An operator turns this piece with an 8 mm hexagon key, at up to 16 Nm and less than half a turn, to push a spring follower 6 mm along a tool holder's axis against 2.85 kN. From that axis, its cross bore is 22 mm wide from 32.6 mm on the key side (flat at 37 mm) to 16 mm on the far side, where a 7 mm hole carries on for 10 mm to a grease plug; the follower's two flat prongs lie 8.5 to 15 mm out on each side, and a yoke between them has a window 20.2 mm long and 18.4 mm high, from 7.7 mm below the axis to 10.7 mm above, seen from the key side with the push to the right. A 5.5 mm dog point, 22 mm out on the key side, 80° clockwise from the push in that view and reaching to 8.3 mm from the bore's centre, must end the swing and hold the piece in; coolant and chips stay outside, vibration must not open it, and a 1.5 mm pin in its face shows the position.

The far hole is smaller than the window, so the steps fall from a 22 mm head to a 14 mm post to a 7 mm journal, and the cam goes in from one side. The post is offset by 3.3 mm. On its thin side it reaches 3.7 mm from the turning axis, which just covers the journal's 3.5 mm radius.

A 150° swing that ends 5° past dead centre gives 3.3 × (cos 35° + cos 5°) = 6.0 mm. Past centre, the springs hold the cam on its stop. The stop is a 5.6 mm groove with drilled round ends that match the dog point.

S7 is turned, milled, broached, hardened and ground. The hexagon is 8 mm deep over a 10 mm deep pilot hole, which gives the broach chip room. An O-ring groove seals the head. A flat on the journal's unloaded side lets grease in.

The part in FreeCAD (millimetres):

```python
"""Cam, in its open place. Along z, with the hexagon socket up, the origin on the tool holder's axis and x the way it pushes the follower."""

import FreeCAD as App
import Part
from FreeCAD import Vector
from math import cos, radians, sin, tan

BREAK = 0.5  # edge chamfers and lead-ins
ROOT_R = 0.5  # root of the journal
GLAND_W = 2
GLAND_DEPTH = 1.2
CAM_BORE = 22
CAM_FACE = 34
CAM_PLAY = 0.04
HEX, HEX_DEPTH, HEX_BREAK = 8.1, 8, 0.3  # for an 8 mm key, ISO 2936
HEX_PILOT_D, HEX_PILOT_DEPTH = 8, 10  # chip room for the broach
SWING, MARK_ANGLE = 150, 137
INDEX_D = 1.5
INDEX_R = 7.5
INDEX_DEPTH = 5
POST_D = 14
POST_HALF = 15.5
THROW = 3.3
PAST_CENTRE = 5
JOURNAL_D = 7
JOURNAL_L = 9
CAM_SEAL_Z = 29.8
POST_ANGLE = SWING - PAST_CENTRE
POST_AT = (THROW * cos(radians(POST_ANGLE)), THROW * sin(radians(POST_ANGLE)))
GREASE_FLAT = 3
STOP_Y = 22
STOP_ANGLE = -80
STOP_GROOVE_W, STOP_FLOOR, STOP_CUTTER_D, STOP_RUN_OUT = 5.6, 8, 12, 10  # the milled part ends so many degrees short of the drilled ends

Z = Vector(0, 0, 1)


def polar(r, angle):
    return r * cos(radians(angle)), r * sin(radians(angle))


def groove(x, r, depth=GLAND_DEPTH, width=GLAND_W):
    """The four corners of a groove in a half section, along +x."""
    return [(x, r), (x, r - depth), (x + width, r - depth), (x + width, r)]


def outline(points):
    """The edges through points (x, z) of a half section."""
    return Part.makePolygon([Vector(x, 0, z) for x, z in points]).Edges


def turned(edges):
    """The solid of a closed half section, turned about z."""
    return Part.Face(Part.Wire(edges)).revolve(Vector(0, 0, 0), Z, 360)


def drilled(place, d, depth, point=140):
    """The room of a drilled hole, from the placement's origin against its z axis."""
    tip = depth + d / 2 / tan(radians(point / 2))
    hole = turned(outline([(0, 0), (d / 2, 0), (d / 2, -depth), (0, -tip), (0, 0)]))
    return hole.transformed(place.toMatrix())


def round_cam(r, angle):
    """A placement at the cam's stop groove, r from its axis, with z outward; in the cam's own frame."""
    outward = Vector(*polar(1, angle), 0)
    return App.Placement(Vector(*polar(r, angle), STOP_Y), App.Rotation(Z, Vector(0, 0, 0), outward, "ZXY"))


r, journal_r, tip = (CAM_BORE - CAM_PLAY) / 2, (JOURNAL_D - CAM_PLAY) / 2, -POST_HALF - JOURNAL_L

# The journal, its root within the outline of the post, and the flat for grease on its unloaded side
root_x, root_z = journal_r + ROOT_R, -POST_HALF - ROOT_R
root = Part.Arc(
    Vector(journal_r, 0, root_z),
    Vector(root_x - ROOT_R * cos(radians(45)), 0, root_z + ROOT_R * sin(radians(45))),
    Vector(root_x, 0, -POST_HALF),
)
cam = turned(outline([
    (root_x, -POST_HALF), (r, -POST_HALF), (r, POST_HALF), (0, POST_HALF),
    (0, tip), (journal_r - BREAK, tip), (journal_r, tip + BREAK), (journal_r, root_z),
]) + [root.toShape()])
cam = cam.common(Part.makeCylinder(POST_D / 2, 2 * CAM_FACE, Vector(*POST_AT, -CAM_FACE)))
flat = Part.makeBox(POST_D, POST_D, JOURNAL_L, Vector(GREASE_FLAT, -POST_D / 2, tip))
flat.rotate(Vector(0, 0, 0), Z, POST_ANGLE)
cam = cam.cut(flat).removeSplitter()

# The head with its seal's groove
head = turned(outline([
    (0, POST_HALF), (r - BREAK, POST_HALF), (r, POST_HALF + BREAK), *[p[::-1] for p in groove(CAM_SEAL_Z, r)],
    (r, CAM_FACE - BREAK), (r - BREAK, CAM_FACE), (0, CAM_FACE), (0, POST_HALF),
]))
cam = cam.fuse(head).removeSplitter()

# The stop groove and its two round ends
start, end = STOP_ANGLE + STOP_RUN_OUT, STOP_ANGLE + SWING - STOP_RUN_OUT
middle = (start + end) / 2
cutter_r = STOP_CUTTER_D / 2
inner, centre, outer = STOP_FLOOR, STOP_FLOOR + cutter_r, STOP_FLOOR + STOP_CUTTER_D
z = STOP_Y - STOP_GROOVE_W / 2
start_cap = Vector(*polar(centre, start), z) + Vector(*polar(cutter_r, start - 90), 0)
end_cap = Vector(*polar(centre, end), z) + Vector(*polar(cutter_r, end + 90), 0)
inner_start, inner_middle, inner_end = [Vector(*polar(inner, a), z) for a in (start, middle, end)]
outer_start, outer_middle, outer_end = [Vector(*polar(outer, a), z) for a in (start, middle, end)]
slot = Part.Wire([
    Part.Arc(outer_start, outer_middle, outer_end).toShape(),
    Part.Arc(outer_end, end_cap, inner_end).toShape(),
    Part.Arc(inner_end, inner_middle, inner_start).toShape(),
    Part.Arc(inner_start, start_cap, outer_start).toShape(),
])
cam = cam.cut(Part.Face(slot).extrude(Vector(0, 0, STOP_GROOVE_W))).removeSplitter()
for angle in (STOP_ANGLE, STOP_ANGLE + SWING):
    cam = cam.cut(drilled(round_cam(r, angle), STOP_GROOVE_W, r - STOP_FLOOR, 118)).removeSplitter()

# Hexagon socket and the index pin's hole
corners = [Vector(*polar(HEX / 2 / cos(radians(30)), MARK_ANGLE + 30 + 60 * i), CAM_FACE) for i in range(6)]
socket = Part.Face(Part.makePolygon(corners + corners[:1])).extrude(Vector(0, 0, -HEX_DEPTH))
cam = cam.cut(socket).removeSplitter()
rim = [e for e in cam.Edges if isinstance(e.Curve, Part.Line) and e.CenterOfMass.z > CAM_FACE - 0.01]
cam = cam.makeChamfer(HEX_BREAK, rim)
cam = cam.cut(drilled(App.Placement(Vector(0, 0, CAM_FACE), App.Rotation()), HEX_PILOT_D, HEX_PILOT_DEPTH))
index = App.Placement(Vector(*polar(INDEX_R, MARK_ANGLE), CAM_FACE), App.Rotation())
cam = cam.cut(drilled(index, INDEX_D, INDEX_DEPTH))

result = cam.removeSplitter()
Part.show(result)
```
